- Sealing seat of the shut-off valve in a hand-held spray gun.
- Sits in a 10 mm reamed bore in a brass block, against a shoulder that steps down to 7 mm. It must seal in the bore without a gasket.
- A 6 mm stainless ball closes it from the supply side, pressed by water and a light spring.
- A push pin with a 2.2 mm tip reaches through from the other side to lift the ball.
- Water at 159 bar, peaks of 210 bar; flow 8.3 L/min past the pin's tip.
- Water may hold the ball down with no more than 250 N at 159 bar, or the trigger gets too heavy. Pressure loss should stay at a few bar.
- Thousands of openings, with grit in the water; 50,000 a year.

The bore is a compromise between hand force and flow. At 4 mm, water holds the ball with 12.6 mm² × 15.9 MPa = 200 N. A 5 mm bore would need 312 N. At 3 mm, the pin's tip would leave only 3.3 mm², and the water's velocity head would rise from about 1.2 to 9 bar.

The ball closes on the bore's edge, so that edge must be round and resist wear. Hence a separate ring in 303 stainless instead of a seat cut in the brass. It is turned and reamed in one holding.

The ring is 5 mm long. Its outside is 10.05 mm, a press fit that seals in the 10 mm bore, and the first millimetre tapers from 9.3 mm so it starts straight. Water pushes it onto the shoulder: at 210 bar, 1.65 kN on 29 mm² is 56 MPa, which the brass carries.

The part in FreeCAD (millimetres):

```python
"""Ball seat."""

import FreeCAD as App
import Part
from FreeCAD import Vector

GUN_SEAT_RING = [((9.3, 10.05), 1), (10.05, 4)]
SEAT_BORE = 4

edge = 0.4
(foot, rim), lead = GUN_SEAT_RING[0]
top = lead + GUN_SEAT_RING[1][1]

# A half section (radius, z) revolved about Z.
section = [
    (SEAT_BORE / 2, 0),
    (foot / 2, 0),
    (rim / 2, lead),
    (rim / 2, top - edge),
    (rim / 2 - edge, top),
    (SEAT_BORE / 2, top),
]
outline = Part.makePolygon([Vector(r, 0, z) for r, z in section + section[:1]])
result = Part.Face(outline).revolve(Vector(0, 0, 0), Vector(0, 0, 1), 360)

Part.show(result)
```
